- Job: close the front end of a helium airship's hull, gas-tight.
- The hull's eight panels stop short of the nose and leave a round opening 296 mm across. Around it the hull is part of a sphere of 350 mm radius, centred on the hull's axis.
- The panels are weldable polyurethane film on a backing of stretch nylon, film side out, 0.28 mm thick in all and 0.25 mm as the gas stretches it. They overlap each other at their seams: every other panel lies under both its neighbours, 0.25 mm deeper.
- Gas pressure inside: 400 Pa in normal use, up to 580 Pa in warm weather. In flight the air pushes back with about 58 Pa.
- Outdoors in sun, never in rain. The hull is folded for transport.
- The nose is seen by the public and should look smooth.
- 60 a year.

The opening sits on a sphere, so the cap is a piece of the same sphere, 350 mm in radius. It is 329 mm across and 41 mm deep, which laps the panels by 18 mm all round for the weld.

The load is small: 0.00058 × 350/2 = 0.10 N/mm at the highest pressure. Light stretch fabric coated with polyurethane on both faces, 0.3 mm thick, carries that, welds to the panels' film and folds with them.

A flat disc would not lie down. Measured over the curve, the cap's radius is 171 mm, but its edge stands at 164 mm, so a disc would have about 42 mm of spare edge to pucker into the weld. The fabric is therefore stretched warm over a ball, cooled there so that it doesn't spring back flat, and trimmed to a plain round edge. The cap goes on from outside, after all the panel seams, and covers their ends.

The part in FreeCAD (millimetres):

```python
"""Nose cap."""

import math
import FreeCAD as App
import Part
from FreeCAD import Vector

HULL_RADIUS = 350  # the outline's first arc, which starts at the nose
FILM, CAP_FILM = 0.25, 0.3  # the gores as stretched; the caps
CAP_SINK = FILM / 2  # the welding bar squeezes the cap into the outer gores (panels), and so down on to the inner ones; it is drawn truly round, half a film clear of those


def sin(degrees):
    return math.sin(math.radians(degrees))


def cos(degrees):
    return math.cos(math.radians(degrees))


def hull_point(slope, lift=0):
    radius = HULL_RADIUS + lift
    return Vector(HULL_RADIUS - radius * sin(slope), radius * cos(slope), 0)


def meridian(lift, fore, aft):
    """The outline between two slopes, lifted off the hull."""
    points = [hull_point(s, lift) for s in (fore, (fore + aft) / 2, aft)]
    return Part.Arc(*points).toShape()


under = -CAP_SINK
over = CAP_FILM - CAP_SINK
fore = 90
aft = 62

profile = Part.Wire([
    meridian(under, fore, aft),
    Part.LineSegment(hull_point(aft, under), hull_point(aft, over)).toShape(),
    meridian(over, fore, aft),
    Part.LineSegment(hull_point(fore, over), hull_point(fore, under)).toShape(),
])
band = Part.Face(profile).revolve(Vector(0, 0, 0), Vector(1, 0, 0), 360)

result = band
Part.show(result)
```
